We need 2,000 covers a year to close the middle of a gripper's front face over its moving drive, which comes within 0.2 mm of the underside. The cover lies in a round seat 23.2 mm across and 1.2 mm deep and must finish flush; from its centre, three jaws 5.98 mm wide and 120° apart have their inner ends 7 mm out when shut and slide outward from there, and three M2 threads for countersunk screws with 3.6 mm heads lie midway between them on an 18 mm circle.

The cover carries no working load, but it must stay flat with only 0.2 mm under it, and it is exposed to the workplace. I use 304 stainless sheet, 1.2 mm thick to fill the seat. Laser cutting makes the outline without a press tool; the screw holes are then drilled and countersunk in a jig, and the part is tumbled.

The disc is 22.9 mm across, 0.15 mm clear all round. Three notches 6.6 mm wide start 6.5 mm from the centre, which clears each jaw by 0.3 mm at the sides and 0.5 mm at its end. Their corners are rounded to 0.4 mm. The holes are 2.5 mm with a 4.1 mm countersink, so the heads sit just below the surface. The countersink takes 0.8 mm of the sheet and leaves 0.4 mm below it.

CAD program (FreeCAD, mm):

```python
"""Cover."""

import FreeCAD as App
import Part
from FreeCAD import Vector

POCKET_ANGLES = (60, 180, 300)
COVER_D = 22.9
COVER_T = 1.2
NOTCH_W = 6.6
NOTCH_R = 6.5
NOTCH_FILLET = 0.4
SCREW_R = 9
SCREW_HOLE_D = 2.5
SINK_D = 4.1

cover = Part.makeCylinder(COVER_D / 2, COVER_T)

notch = Part.makeBox(COVER_D, NOTCH_W, COVER_T, Vector(NOTCH_R, -NOTCH_W / 2, 0))
upright = [e for e in notch.Edges if abs(e.Length - COVER_T) < 1e-6]
notch = notch.makeFillet(NOTCH_FILLET, upright)
for angle in (0, 120, 240):
    cover = cover.cut(notch.rotated(Vector(0, 0, 0), Vector(0, 0, 1), angle))

# 90 degree countersink: as deep as the radius grows
sink_depth = (SINK_D - SCREW_HOLE_D) / 2
hole = Part.makeCylinder(SCREW_HOLE_D / 2, COVER_T, Vector(SCREW_R, 0, 0))
sink = Part.makeCone(
    SCREW_HOLE_D / 2, SINK_D / 2, sink_depth, Vector(SCREW_R, 0, COVER_T - sink_depth)
)
for angle in POCKET_ANGLES:
    cover = cover.cut(hole.rotated(Vector(0, 0, 0), Vector(0, 0, 1), angle))
    cover = cover.cut(sink.rotated(Vector(0, 0, 0), Vector(0, 0, 1), angle))

result = cover.removeSplitter()
Part.show(result)
```
